Users of a mini centrifuge want to spin 0.5 ml tubes in places made for 1.5 ml ones. One sleeve goes in each of twelve places, so that makes 120,000 a year.
- The place: a hole 11.0 mm across in a wall 4.2 mm thick, tilted 45°, with a light countersink, about 12 mm across. A 1.5 ml tube hangs there by its 13 mm rim; its body is 10.8 mm.
- The small tube needs a hole of 8.1 mm and hangs by its own rim.
- At 7000 rpm a 1 g tube pulls outward with about 24 N.
- It drops in and lifts out by hand, and gets wiped with 70% ethanol.
- All twelve must weigh the same, as they sit in opposite pairs.

The place already fits a 1.5 ml tube, so the sleeve copies that tube's outside: a 10.8 mm body, with 0.2 mm of play in the hole, and a 13 mm collar that rests on the wall round the hole. Of the 24 N, about 17 acts along the tilted sleeve, and the collar carries it into the wall.

The collar is 1.2 mm thick, and the small tube's rim rests on top of it. The bore is 8.1 mm there, with a 0.2 mm lead-in. That leaves a wall of 1.35 mm, thinning to 1.1 at the far end, because bore and outside each have 0.5° of draft for a straight pull. The sleeve is 12 mm long.

Polypropylene stands ethanol and lets the sleeve slide in and out easily. Injection moulding suits the number, and sleeves from one tool come out nearly equal in weight, which opposite pairs need. The gate sits on the collar, clear of the fitting body.

The part in OpenSCAD (millimetres):

```openscad
// Large adapter.

$fn = 96;

adapter_d = 10.8;  // outside as a tube 1.5
adapter_l = 12;
collar_d = 13;
collar_h = 1.2;
adapter_bore = 8.1;  // tube 0.5 hole
bore_chamfer = 0.2;
tip_r = 0.5;

// Collar down.
module make_adapter(bore) {
    lean = adapter_l * tan(0.5);
    top_r = adapter_d / 2 - lean;

    // The rounded tip runs from the leaning side to the flat top.
    side = atan(lean / (adapter_l - collar_h));
    tip_x = top_r - tip_r * (1 - sin(side)) / cos(side);
    tip_z = adapter_l - tip_r;
    steps = $fn / 4;

    rotate_extrude()
        polygon(concat(
            [
                [bore / 2, bore_chamfer],
                [bore / 2 + bore_chamfer, 0],
                [collar_d / 2, 0],
                [collar_d / 2, collar_h],
                [adapter_d / 2, collar_h]
            ],
            [
                for (i = [0 : steps])
                    let (a = side + (90 - side) * i / steps)
                        [tip_x + tip_r * cos(a), tip_z + tip_r * sin(a)]
            ],
            [[bore / 2 + lean, adapter_l]]
        ));
}

make_adapter(adapter_bore);
```
